An omni wheel of ours has two equal rows of rollers, and each row is two halves screwed together. Yours is the half that grips the hub. Measure from the plane where the halves meet.

Five barrel rollers, 12.5 mm thick and 19.4 mm long, lie with their axes in that plane, 22.75 mm from the axle and 72° apart. They turn on 2 mm pins, 24 mm long, which the halves trap. Five 1.7 mm tapping screws come from the other half, 23.7 mm out midway between rollers, and reach 4.5 mm in.

The hub's stem is 10 mm across with five flats 4.3 mm from the axis. A 14 mm collar bears on your half at 4 mm. The second row is the same part turned over, and must stand 36° from the first. The rim is 58 mm; only rollers may touch the floor.

Loads are 30 N on a roller and 0.9 N m. Yearly: 18,000.

At 18,000 a year this is a moulding, and PA6 is tough enough for lugs that hit walls. The half is 5 mm thick, cored from the split side to 2 mm walls with 1° of draft, so these don't sink. The lugs stay solid round the screws and pins, up to 5 mm thick, and would sink or hold voids if fed through the thin walls. The mould must therefore have a gate at each lug, and hold the pressure until the lugs freeze.

The lugs end 28.3 mm from the axle, 0.7 mm inside the rim, with rounded outer edges. Each roller pocket leaves about 0.5 mm round the barrel. Half-round grooves in the split face hold the pins.

The socket's flats stand 18° from the lugs. Turned over, the same part therefore sits 36° away. The socket is 0.03 mm tight on every side, so the row has no lash on the hub. A chamfer at its outer end leads the stem in on the row that goes on that side first. If one row takes all of the 0.9 N m, the flats press with about 22 MPa at their edges, which nylon bears.

A recess 14.3 mm across and 1 mm deep takes the collar. The screws cut their own threads in 1.3 mm pilots. Five curved windows open the outer wall.

The part in build123d (millimetres):

```python
"""Carrier face."""

from math import radians, sqrt, tan
from build123d import *

wheel_d = 58
lead_in = 0.3  # chamfer at the socket's outer end
pin_d = 2
rollers = 5
roller_d = 12.5
roller_r = (wheel_d - roller_d) / 2
roller_step = 360 / rollers
roller_pin_l = 24
half_t, lug_r, lug_round = 5, 28.3, 4.5
pocket_l, pocket_gap = 19.8, 0.5
wall, draft, ring_r, hollow_r = 2, 1, 7.3, 18.3
neck_slot, neck_slot_w = (16, 20.7), 1.5
window_r, window_w, window_angle = 11.3, 3, 34
lug_screw_r = 23.7
lug_pilot = 1.3
recess_d, recess_h = 14.3, 1
stem_d = 10
stem_flat_r = 4.3
stem_grip = 0.03
stem_turn = roller_step / 4
ON_BASE = (Align.CENTER, Align.CENTER, Align.MIN)


def barrel_r(z):
    """The rollers' outline is an arc of the wheel's rim."""
    return sqrt((wheel_d / 2) ** 2 - z**2) - roller_r


def roller_pocket(grow):
    """The room of the roller on +x, drafted and grown all round."""
    planes = (Plane.XY, Plane.XY.offset(half_t))
    with BuildPart() as pocket:
        for plane, more in zip(planes, (grow, grow + half_t * tan(radians(draft)))):
            end, floor = pocket_l / 2 + more, roller_r - pocket_gap - more
            with BuildSketch(plane):
                with BuildLine():
                    ThreePointArc((floor - barrel_r(end), -end), (floor - roller_d / 2, 0), (floor - barrel_r(end), end))
                    Polyline((floor - barrel_r(end), end), (wheel_d, end), (wheel_d, -end), (floor - barrel_r(end), -end))
                make_face()
        loft(ruled=True)
    return pocket.part


def carrier_hollow():
    """What is cored out of a carrier half from its split face: the room between hub and rim, and the seats of the pins."""
    rim = roller_pocket(wall)
    depth = half_t - wall
    with BuildPart() as hollow:
        Cone(hollow_r, hollow_r - depth * tan(radians(draft)), depth, align=ON_BASE)
        Cone(ring_r, ring_r + depth * tan(radians(draft)), depth, align=ON_BASE, mode=Mode.SUBTRACT)
        with PolarLocations(0, rollers, roller_step / 2):
            add(rim, mode=Mode.SUBTRACT)
        with BuildSketch():
            with PolarLocations(sum(neck_slot) / 2, rollers):
                SlotCenterToCenter(neck_slot[1] - neck_slot[0], neck_slot_w)
        extrude(amount=depth)
        fillet(hollow.edges().group_by(Axis.Z)[-1], wall / 4)
        with PolarLocations(roller_r, rollers, roller_step / 2):
            Cylinder(pin_d / 2, roller_pin_l + 0.4, rotation=(90, 0, 0))
    return hollow.part


def carrier_half():
    """What the two halves of a row share. The split face lies at z = 0, one lug on +x."""
    pocket, hollow = roller_pocket(0), carrier_hollow()
    with BuildPart() as half:
        Cylinder(lug_r, half_t, align=ON_BASE)
        fillet(half.edges().group_by(Axis.Z)[-1], lug_round)
        with PolarLocations(0, rollers, roller_step / 2):
            add(pocket, mode=Mode.SUBTRACT)
        add(hollow, mode=Mode.SUBTRACT)
        with BuildSketch(Plane.XY.offset(half_t)):
            with PolarLocations(0, rollers, roller_step / 2):
                SlotArc(CenterArc((0, 0), window_r, -window_angle / 2, window_angle, mode=Mode.PRIVATE), window_w)
        extrude(amount=-wall, mode=Mode.SUBTRACT)
    return half.part


def stem_socket():
    with BuildSketch() as socket:
        Circle(stem_d / 2 - stem_grip)
        RegularPolygon(stem_flat_r - stem_grip, rollers, major_radius=False, rotation=-stem_turn, mode=Mode.INTERSECT)
    return socket.sketch


half, socket = carrier_half(), stem_socket()
with BuildPart() as face:
    add(half)
    with BuildSketch(Plane.XY.offset(half_t)):
        Circle(recess_d / 2)
    extrude(amount=-recess_h, mode=Mode.SUBTRACT)
    with BuildSketch():
        add(socket)
        with PolarLocations(lug_screw_r, rollers):
            Circle(lug_pilot / 2)
    extrude(amount=half_t, mode=Mode.SUBTRACT)
    recess_floor = face.faces().filter_by(Plane.XY).group_by(Axis.Z)[-2][0]
    chamfer(recess_floor.inner_wires()[0].edges(), lead_in)

result = face.part
```
